At the open lower end of a square tube, a travelling round barrel needs steadying, and the tube must be able to turn it. Datum: the guide's lower face.

- Tube: 144 mm square inside, measured for each batch. Eight M5 screws come through its walls at 11 mm, two a side, 36 mm either side of the middle.
- Barrel: 120 mm, painted, sliding 450 mm.
- Key: 16 × 16 mm, welded along the barrel toward one corner of the tube, standing out to a 76 mm radius, with 4 mm weld fillets at its foot. When the barrel is retracted, the key's lower end is 2 mm above the datum.
- Torque from tube to key: 865 N m.
- Height: up to 60 mm.
- Exposed to mud, rain and −25 to 60 °C.
- 150 a year.

Paint and weather rule out a close metal bearing. Acetal slides dry and swells little, and a plate of it can be milled to whatever the tube measures. The outside is 0.3 mm under the tube's inside.

The bore is 120.8 mm and the key's way 17.5 mm wide, loose enough for paint and a long welded key. At its mouth the way opens out to clear the weld fillets, so the flank bears from a radius of 65 to 76 mm.

Torque sets the height. 865 N m at 70.5 mm is 12.3 kN; over the 38 × 11 mm that bear when retracted, that is 29 MPa, about half of what acetal yields at in a room's warmth. At 60 °C it yields at some 45 MPa, and 29 MPa is about two thirds of that, which still holds.

The tapped holes lie toward the corners, where there is about 20 mm of plastic behind the face. In the middle of a side there is only 11 mm.

The part in build123d (millimetres):

```python
"""Barrel guide."""

from collections import namedtuple
from math import cos, radians, sin, tan
from build123d import *

Bore = namedtuple("Bore", "d depth tap pitch thread sink", defaults=(0, 0, 0, 0))
SIDES = (0, 90, 180, 270)
TUBE = 160
TUBE_WALL = 8
TUBE_IN = TUBE - 2 * TUBE_WALL  # set as each batch measures: the guide is milled to it
BARREL_D = 120
TURNING_AT = -185
INSERT_AT, INSERT_T, INSERT_W, INSERT_R, INSERT_BORE = TURNING_AT + 1, 40, TUBE_IN - 0.3, 12, BARREL_D + 0.8
INSERT_SCREW_Z, INSERT_SCREW_OFF = -173, 36
INSERT_SCREW_HOLE = Bore(4.2, 16, 5, 0.8, 14)
KEY_ANGLE = 135
KEY_W = 16
KEY_SLOT_W, KEY_SLOT_TO, KEY_WELD_ROOM = KEY_W + 1.5, BARREL_D / 2 + KEY_W, 5


def polar(angle, r, across=0):
    """The point at radius r and that angle, moved across toward larger angles."""
    s, c = sin(radians(angle)), cos(radians(angle))
    return (r * s + across * c, r * c - across * s)


def radial(angle, r, z, across=0):
    """A place on the side of a piece: its z points outward and its x along the axis."""
    return Location(Plane(origin=(*polar(angle, r, across), z), x_dir=(0, 0, 1), z_dir=(*polar(angle, 1), 0)))


def on_sides(r, z, off):
    """Two places on each of a square's four sides."""
    return [radial(angle, r, z, across) for angle in SIDES for across in (-off, off)]


def half_section(outside, inside=None):
    """The face that is revolved: both lists give (diameter, z) from the lower end up."""
    inside = inside or [(0, outside[0][1]), (0, outside[-1][1])]
    with BuildSketch(Plane.XZ) as section:
        Polygon(*[(d / 2, z) for d, z in outside + inside[::-1]], align=None)
    return section.sketch


def bit(hole, flat=False, over=0):
    """The room of a hole that goes down from z = 0, begun `over` above a curved face."""
    wide = hole.tap or hole.d
    steps = [(0, -hole.depth - (0 if flat else hole.d / 2 * tan(radians(31)))), (hole.d, -hole.depth)]
    if hole.tap:
        steps += [(hole.d, -hole.thread), (wide, -hole.thread)]
    if hole.sink:
        steps.append((wide, (wide - hole.sink) / 2))
        wide = hole.sink
    steps += [(wide, z) for z in sorted({0, over})]
    with BuildPart() as room:
        revolve(half_section(steps, [(0, over)]), Axis.Z)
    return room.part


CUT = Mode.SUBTRACT
INSERT_SCREW_PLACES = on_sides(INSERT_W / 2, INSERT_SCREW_Z - INSERT_AT, INSERT_SCREW_OFF)


def guide_outline():
    with BuildSketch() as outline:
        RectangleRounded(INSERT_W, INSERT_W, INSERT_R)
        Circle(INSERT_BORE / 2, mode=CUT)
        # The key's way, with room for its welds at the mouth
        with Locations(Rot(0, 0, 90 - KEY_ANGLE)):
            SlotCenterPoint((KEY_SLOT_TO / 2, 0), (KEY_SLOT_TO, 0), KEY_SLOT_W, mode=CUT)
            with Locations((BARREL_D / 2 - KEY_WELD_ROOM, 0)):
                RegularPolygon(KEY_SLOT_W / 2 + 2 * KEY_WELD_ROOM, 4, mode=CUT)
    return outline.sketch


with BuildPart() as part:
    extrude(guide_outline(), INSERT_T)
    chamfer(part.faces().sort_by(Axis.Z)[-1].outer_wire().edges(), 1)
    with Locations(*INSERT_SCREW_PLACES):
        add(bit(INSERT_SCREW_HOLE), mode=CUT)

result = part.part
```
